The end fitting of a drone's arm joins the arm tube to the plate that carries the motor. Measure x outwards from the tube's end and z up from its axis.

- **Tube:** aluminium, 36 mm outside, 34.4 mm bore, with 3.3 mm rivet holes on both sides at x -10.
- **Motor plate:** 5 mm thick and 31 mm wide, underside at z 4, inner end at x 9. It has M3 threads at x 13.5 and 21, y ±9, reached from below.
- **Wires:** three AWG16 motor wires at z 12.5, above the plate, with an MR30 plug; two lamp wires at z 0 with a PH plug. Both plugs must pass.

The propeller pulls up with 34 N at x 61 and twists with up to 0.7 N m, at 87 to 127 Hz. The plate must not work loose, yet must come out on site. Rain and salt air reach everything. We need 300 a year.

The tube asks for a round part and the plate for a flat seat, so this is a 6061-T6 cup, turned from bar and then milled.

A 34.1 mm spigot goes 20 mm into the tube, with 0.15 mm a side for adhesive, and is cross-drilled for the two rivets. The outer 16 mm are not bored, and a 5.2 mm slot crosses them. The plate lies on the slot's floor, and four M3 screws from below clamp it metal on metal, so nothing can creep. Shaking could still turn the screws loose, so they carry a nylon locking patch, which a hex key overcomes on site. At full thrust the plate pries about its inner end, 52 mm from the pull. That puts about 65 N on each outer screw, little for an M3.

The screw heads sit in 6 mm counterbores under 7.5 mm of metal. A 13.5 mm wide way above the plate lets the motor's plug through, and an 8 mm way below it the lamp's. The underside is cut away at a slant, and the part is anodised.

CAD program (CadQuery, mm):

```python
"""Arm tip. A cup with a solid end, on whose slot's floor four screws clamp the motor seat."""

import cadquery as cq

ARM_D = 36
RIVET_HOLE = 3.3
TIP_RIVET = 10
CLEAR = {2: 2.4, 3: 3.4, 4: 4.5, 6: 6.6}
TIP_L, TIP_BLOCK, TIP_UNDERCUT = 25, 16, [(13, -18.5), (26, -2)]
SPIGOT_D, SPIGOT_BORE, SPIGOT_L = 34.1, 32, 20
SEAT_Z = 4
SEAT_T = 5
SEAT_PLAY = 0.2
TIP_SCREWS, TIP_SCREW_SEAT, TIP_COUNTERBORE = [(x, y) for x in (13.5, 21) for y in (-9, 9)], -3.5, 6
WIRE_WAYS = [(13.5, 6, 16), (8, -4, 7)]
WIRE_WAY_R = 3


def holes(points, d, low, high):
    return cq.Workplane("XY", origin=(0, 0, low)).pushPoints(points).circle(d / 2).extrude(high - low)


def slab(width, low, high):
    """A block across the tip, from just under the floor to the end."""
    return cq.Workplane("XY", origin=(floor - 0.5, 0, low)).box(
        TIP_L - floor + 0.5, width, high - low, centered=(False, True, False)
    )


floor, (heel, toe) = TIP_L - TIP_BLOCK, TIP_UNDERCUT
profile = [(0, floor), (SPIGOT_BORE, floor), (SPIGOT_BORE, -SPIGOT_L), (SPIGOT_D - 1, -SPIGOT_L), (SPIGOT_D, 0.5 - SPIGOT_L), (SPIGOT_D, 0), (ARM_D, 0), (ARM_D, TIP_L - 1), (ARM_D - 2, TIP_L), (0, TIP_L)]
tip = (
    cq.Workplane("XY")
    .polyline([(x, d / 2) for d, x in profile])
    .close()
    .revolve(360, (0, 0, 0), (1, 0, 0))
)
tip = tip.cut(cq.Workplane("XZ").polyline([heel, (toe[0], heel[1]), toe]).close().extrude(ARM_D, both=True))
tip = tip.cut(slab(2 * ARM_D, SEAT_Z, SEAT_Z + SEAT_T + SEAT_PLAY))
for width, low, high in WIRE_WAYS:  # the motor's MR30 and the lamp's PH plug pass
    tip = tip.cut(slab(width, low, high).edges("|X").fillet(WIRE_WAY_R))
tip = tip.cut(holes(TIP_SCREWS, CLEAR[3], TIP_SCREW_SEAT, SEAT_Z))
tip = tip.cut(holes(TIP_SCREWS, TIP_COUNTERBORE, -ARM_D, TIP_SCREW_SEAT))
tip = tip.cut(cq.Workplane("XZ").center(-TIP_RIVET, 0).circle(RIVET_HOLE / 2).extrude(ARM_D, both=True))

result = tip
```
